- Upright cross wall in the steel frame of a stand-on floor scrubber. It joins the rider's low platform to the higher main plate ahead of it.
- Datum: machine centreline (y) and floor (z).
- Neighbours: main plate's underside at z 342; side plates' inner faces at y ±238; platform's top at z 112, butting on the rear face.
- One hose crosses just ahead of it, at z 250 to 300 between y ±165; another comes down at y 76. A mechanic must reach them from the rear.
- A cover for that access, y ±226 and z 232 to 318, sits on the rear face, on three M6 screws at z 305, y −205, 0 and 205.
- Two rubber flaps hang on M6 screws at z 96, y ±97 and ±207.
- Foot-switch leads pass at y 120, z 128, in a grommet for a 22 mm hole.
- Load: half of a 750 N rider. Wet floors.
- 600 a year.

The wall has to tie four plates together and still let two hands through. It is a flat 6 mm S235 plate, 476 × 256 mm, laser cut with all its holes, then welded and powder coated with the frame. Flat steel needs no tool at 600 a year.

The window is 400 × 82 mm, from z 208 to 290, with 6 mm corners. It leaves 38 mm of plate at each side and 52 mm above, where the cover's screws are tapped. Under it stays a strip 122 mm deep. With 375 N in the middle of 476 mm, that strip sees 44.6 N m / 14,900 mm³, about 3 MPa, so the window costs no needed strength.

A cover that ends at z 232 leaves the window's lowest 24 mm open over the full 400 mm, to splashes and fingers. Raising the window's lower edge to z 242 would close that slot, but leave the hands only 48 mm of the 82. So I ask the cover's designer to carry it down to z 198, which makes it 120 mm high instead of 86 and laps the plate by 10 mm. Its three screws stay where they are, and the plate's rear face is flat and free there. The slot stays open until the cover is changed, so the two are released together.

The plate runs down to z 86, below the platform, to give the flaps' four tapped holes a seat. The 22 mm lead hole lies just above the platform.

The model, in CadQuery:

```python
"""Toe plate."""

import cadquery as cq

SIDES = (-1, 1)

FRAME_TOP = 350
PLATE = 8
FRAME_HALF = 238
TOE_X = 1070
FLOOR_T = 6
FRAME_UNDER = FRAME_TOP - PLATE
TOE_FOOT = 86
TOE_HOLE, TOE_HOLE_D = (120, 128), 22  # the foot switches' leads
HOSE_COVER_SEATS = [(y, 305) for y in (-205, 0, 205)]
FLAP_Y, FLAP_PITCH, FLAP_Z = 152, 110, 96
FLAP_SEATS = [(s * FLAP_Y + k * FLAP_PITCH / 2, FLAP_Z) for s in SIDES for k in SIDES]

window = (
    cq.Workplane("YZ", origin=(TOE_X, 0, 0))
    .moveTo(0, (208 + 290) / 2)
    .rect(400, 290 - 208)
    .extrude(-FLOOR_T)
    .edges("|X")
    .fillet(6)
)

plate = (
    cq.Workplane("YZ", origin=(TOE_X, 0, 0))
    .moveTo(0, (TOE_FOOT + FRAME_UNDER) / 2)
    .rect(2 * FRAME_HALF, FRAME_UNDER - TOE_FOOT)
    .extrude(-FLOOR_T)
    .cut(window)
    .pushPoints([TOE_HOLE])
    .hole(TOE_HOLE_D)
    .pushPoints([*FLAP_SEATS, *HOSE_COVER_SEATS])
    .hole(6)
)

result = plate
```
